Please design the seat for the upper bearing of a vertical, slowly turning shaft. Sixty are needed a year.

Take the top plate's upper face as height 0. The plate is 5 mm thick and has a 54.2 mm hole round the shaft axis, with four M5 threads on a 76 mm circle. The bearing is a 6204, 20 × 47 × 14 mm, and occupies heights 0 to 14. A collar on the shaft, 36 mm across, pushes its inner ring from below. That ring is 28.6 mm across and must turn freely.

Brush and contact springs lift the shaft with at most 32 × 8 = 256 N. Sideways the load is at most 177 N from the gear teeth plus 207 N from the end stop. The shaft is earthed through this bearing, so the seat must conduct.

A gear wheel turns above height 21, and the end stop's edge stands 48 mm from the axis. The air is dry and reaches 40 °C outside the cabinet and 65 °C inside, where the housing sits.

The thrust comes from below, so the housing is a cup that opens downward. The bearing goes in from underneath and rests against a 3 mm lip at the top. The lip's 40 mm eye leaves the inner ring free, and the shaft's lift goes through the outer ring into the housing.

All working faces are round and share one axis, which makes it a turned part. Aluminium earths the shaft and is easily strong enough: the side load is under 400 N and the wall round the bearing 6.5 mm thick. The seat is bored 0.02 mm under the bearing's 47 mm, a light press that holds the outer ring while the housing is cool. Aluminium grows more than steel: from 20 to 65 °C the seat gains 47 × 45 × 0.0000116 = 0.025 mm on the ring, so the press is lost and about 0.005 mm of play is left. The ring may then creep a little. That does no harm, as the side load does not turn with the slow shaft, and the collar keeps the bearing from dropping out.

A spigot of 54 mm finds the plate's hole. It is 4 mm long, so it ends within the 5 mm plate, and the collar passes inside it. The flange is 6 mm thick and 92 mm across, which leaves 2 mm to the end stop. The top is at height 17, 4 mm below the wheel.

The model, in OpenSCAD:

```openscad
// Bearing housing.

$fn = 192;

CLEAR = 5.5;
BEARING_D = 47;
BEARING_W = 14;
BEARING_PRESS = 0.02;
EDGE = 0.5;  // the chamfer on turned edges
HOUSING_D = 60;
HOUSING_FLANGE = 92;
HOUSING_T = 6;
HOUSING_LIP = 3;
HOUSING_EYE = 40;
HOUSING_PCD = 76;
HOUSING_SPIGOT = [54, 4];

eps = 0.01;

spigot = HOUSING_SPIGOT[1];

top = BEARING_W + HOUSING_LIP;
seat = (BEARING_D - BEARING_PRESS) / 2;
flange = HOUSING_FLANGE / 2;
r = HOUSING_SPIGOT[0] / 2;

module circle_of(d, count, start = 0) {
    for (k = [0 : count - 1])
        rotate([0, 0, start + k * 360 / count])
            translate([d / 2, 0, 0])
                children();
}

module housing() {
    difference() {
        rotate_extrude()
            polygon([
                [seat, EDGE - spigot],
                [seat + EDGE, -spigot],
                [r - EDGE, -spigot],
                [r, EDGE - spigot],
                [r, 0],
                [flange - EDGE, 0],
                [flange, EDGE],
                [flange, HOUSING_T],
                [HOUSING_D / 2, HOUSING_T],
                [HOUSING_D / 2, top - 2 * EDGE],
                [HOUSING_D / 2 - 2 * EDGE, top],
                [HOUSING_EYE / 2, top],
                [HOUSING_EYE / 2, BEARING_W],
                [seat, BEARING_W]
            ]);

        circle_of(HOUSING_PCD, 4, 45)
            translate([0, 0, -eps])
                cylinder(h = HOUSING_T + 2 * eps, d = CLEAR);
    }
}

housing();
```
